- Closes the top of a UV-C lamp column and ties eight reflectors together.
- Datum: column axis, with the reflectors' upper ends at z = 0. The column is 170 mm across flats.
- Each reflector has an M4 screw port at radius 48.5, every 45° from the middle of a flat.
- Eight lamps of 19 mm diameter stand at radius 72.5, at the same angles. They are drawn out upward, tilted if the ceiling is low.
- Each lamp's head is held by a rubber boot with a 26 mm body, pressed in from above. Its catch will be made to suit this piece.
- On the axis sits an aerial with an M12 stud and a base of 42 mm.
- Hands wipe the top and may push it sideways with up to 47 N, at which the tower tips.
- Water, disinfectant, strong UV-C from below.
- 300 needed a year.

Lamps have to come out without dismantling the column, so each gets a hole large enough for its boot: 26.4 mm for the 26 mm body. With the boot out, a 19 mm lamp has room to tilt.

The plate is 304, which needs no coating that UV-C could attack. The reflector screws must not catch a cloth, so they are countersunk to 9 mm. That takes 2.25 mm of depth. At 4 mm thick, 1.75 mm of straight hole remains; 3 mm plate would leave 0.75.

The octagon is 196 mm across flats. It leaves 12 mm of metal outside the lamp holes and overhangs the column by 13 mm all round, so drips fall clear of the reflectors. Corners are rounded to 8 mm.

It is cut by laser and tumbled to round every edge that a hand meets. The top is brushed after that.

The part in build123d (millimetres):

```python
"""Top disc."""

from build123d import *

SIDES = 8
STEP = 360 / SIDES
FLANGE_CORNER = 8
DISC_AF = 196
DISC_T = 4
LAMP_CIRCLE = 145
BOOT_HOLE = 26.4
PORT_R = 48.5
AERIAL_STEM = 12
CLEAR = {4: 4.5, 6: 6.6, 12: 12.5}
SINK_D = 9


def turn(angle):
    return Rot(0, 0, angle)


def level(z):
    return Pos(0, 0, z)


def octagon(across_flats, corner):
    with BuildSketch() as outline:
        RegularPolygon(across_flats / 2, SIDES, major_radius=False, rotation=STEP / 2)
        fillet(outline.vertices(), corner)
    return outline.sketch


FACETS = [turn(STEP * k) for k in range(SIDES)]  # from the flat at +x to each flat, anticlockwise seen from above
LAMP_PLACES = [f * Pos(LAMP_CIRCLE / 2, 0) for f in FACETS]
PORT_PLACES = [f * Pos(PORT_R, 0) for f in FACETS]

with BuildPart() as disc:
    with BuildSketch():
        add(octagon(DISC_AF, FLANGE_CORNER))
        Circle(CLEAR[AERIAL_STEM] / 2, mode=Mode.SUBTRACT)
        with Locations(*LAMP_PLACES):
            Circle(BOOT_HOLE / 2, mode=Mode.SUBTRACT)
    extrude(amount=DISC_T)
    with Locations(*[p * level(DISC_T) for p in PORT_PLACES]):
        CounterSinkHole(CLEAR[4] / 2, SINK_D / 2, counter_sink_angle=90)

result = disc.part
```
